A light frame under a robot's brick clamp pushes the bricks down as the fingers let go. This is one of the frame's two sides.

Positions along it, from its middle:
- air cylinders' rods come down through it at ±620 mm and push with 480 N each. Every rod carries a 16 mm sleeve through two rubber cushions, whose necks are 22 mm across and whose flanges are 30 mm;
- seven cross bars of 35 mm square tube are welded to its inner face at 0, ±320, ±560 and ±780 mm. The middle one touches no bricks.

The frame must float on the rubber, and its mass counts against the payload. 400 a year.

Bending is slight. The six working bars press with about 160 N each on this side, so the 160 mm overhang beyond a rod gives 26 N m. Square tube of 35 x 35 x 2 mm sees about 21 MPa there, even with the rod's hole through it.

The tube matches the cross bars' height, so the frame welds up flat on a table. S235 welds readily. It is sawn to 1,600 mm, which leaves 2.5 mm beyond the outermost bars.

Two holes of 22 mm go through both walls at ±620 mm. They take the cushions' necks, while the flanges rest on the wall round the hole. They reach 4 mm past its edge; across the tube the first 2.5 mm of that is flat, before the corner's radius begins. The sleeve has 3 mm of rubber round it in the hole, so it never touches the tube and the frame can settle on uneven bricks.

The part in build123d (millimetres):

```python
"""Press side."""

from collections import namedtuple
from math import radians, sin, tan
from build123d import *

LEAD_IN = 0.8
AIR_PORT = 13.16  # G1/4 to ISO 228
PITCH = {3: 0.5, 4: 0.7, 5: 0.8, 6: 1, 8: 1.25, 10: 1.5, 12: 1.75, AIR_PORT: 1.34, 16: 2, 20: 2.5, 24: 2, 30: 2, 33: 2, 40: 1.5, 50: 1.5, 58: 2, 60: 2, 70: 2}
CROSS_Y = 620
PRESS_TUBE = 35
PRESS_L = 1600
SIDE = Location(Plane.XZ)


def up(z, at=(0, 0)):
    """A place on a face that looks along +z."""
    return Pos(*at, z)


def outline(corners):
    """A face through corners (x, y) or (x, y, radius)."""
    points, edges, ends = [Vector(*c[:2]) for c in corners], [], []
    for k, corner in enumerate(corners):
        p, r = points[k], corner[2] if len(corner) > 2 else 0
        a, b = (points[k - 1] - p).normalized(), (points[(k + 1) % len(points)] - p).normalized()
        half = radians(a.get_angle(b)) / 2
        ends.append((p + a * r / tan(half), p + (a + b).normalized() * (r / sin(half) - r), p + b * r / tan(half)) if r else (p, None, p))
    for k, (start, middle, end) in enumerate(ends):
        edges += [Edge.make_line(ends[k - 1][2], start)] + ([Edge.make_three_point_arc(start, middle, end)] if middle is not None else [])
    face = Face(Wire(edges))
    return face if face.normal_at().Z > 0 else outline(corners[::-1])


def oblong(x0, x1, y0, y1, r=0):
    return [(x0, y0, r), (x1, y0, r), (x1, y1, r), (x0, y1, r)]


def prism(corners, z0, z1):
    with BuildPart() as p:
        extrude(up(z0) * outline(corners), z1 - z0)
    return p.part


def turned(profile):
    """A solid of revolution about z through corners (radius, z)."""
    with BuildPart() as p:
        revolve(SIDE * outline(profile), Axis.Z)
    return p.part


Cut = namedtuple("Cut", "kind name places d depth more")


def drilled(name, places, d, depth):
    return Cut("drill", name, places, d, depth, 0)


def machine(cuts):
    """Takes the features out of the part that is being built."""
    faces, holes = [], []
    for kind, _, places, d, depth, more in cuts:
        r = d / 2
        if kind == "flat":
            tool = prism(oblong(-r, r, -more / 2, more / 2, 10), 0, depth)
        elif kind == "slot":
            tool = prism(oblong(-r, r, -more / 2, more / 2), -depth, 0)
        elif kind == "face":
            tool = turned(oblong(more / 2, r, 0, depth))
        elif kind == "bore":
            tool = turned([(0, -more), (r + LEAD_IN, -more), (r, -more - LEAD_IN), (r, -depth), (0, -depth)])
        elif kind == "tap" and more:
            core = r - PITCH[d] / 2
            tool = turned([(0, 0), (r, 0), (r, -depth), (core, -depth), (core, -depth - more), (0, -depth - more)])
        else:
            tool = turned(oblong(0, r, -depth, 0))
        (faces if kind in ("flat", "face") else holes).extend(place * tool for place in places)
    for tools in filter(None, (faces, holes)):
        add(tools, mode=Mode.SUBTRACT)


Bar = namedtuple("Bar", "length w h wall cuts", defaults=(0, ()))  # sawn stock along x, centred
CUSHION_NECK = 22
PRESS_SIDE = Bar(PRESS_L, PRESS_TUBE, PRESS_TUBE, 2, [drilled("rod holes", [up(PRESS_TUBE / 2, (x, 0)) for x in (-CROSS_Y, CROSS_Y)], CUSHION_NECK, PRESS_TUBE)])
bar = PRESS_SIDE

with BuildPart() as p:
    with BuildSketch(Plane.YZ):
        if bar.wall:
            RectangleRounded(bar.w, bar.h, 2 * bar.wall)
            RectangleRounded(bar.w - 2 * bar.wall, bar.h - 2 * bar.wall, bar.wall, mode=Mode.SUBTRACT)
        else:
            Rectangle(bar.w, bar.h)
    extrude(amount=bar.length / 2, both=True)
    machine(bar.cuts)

result = p.part
```
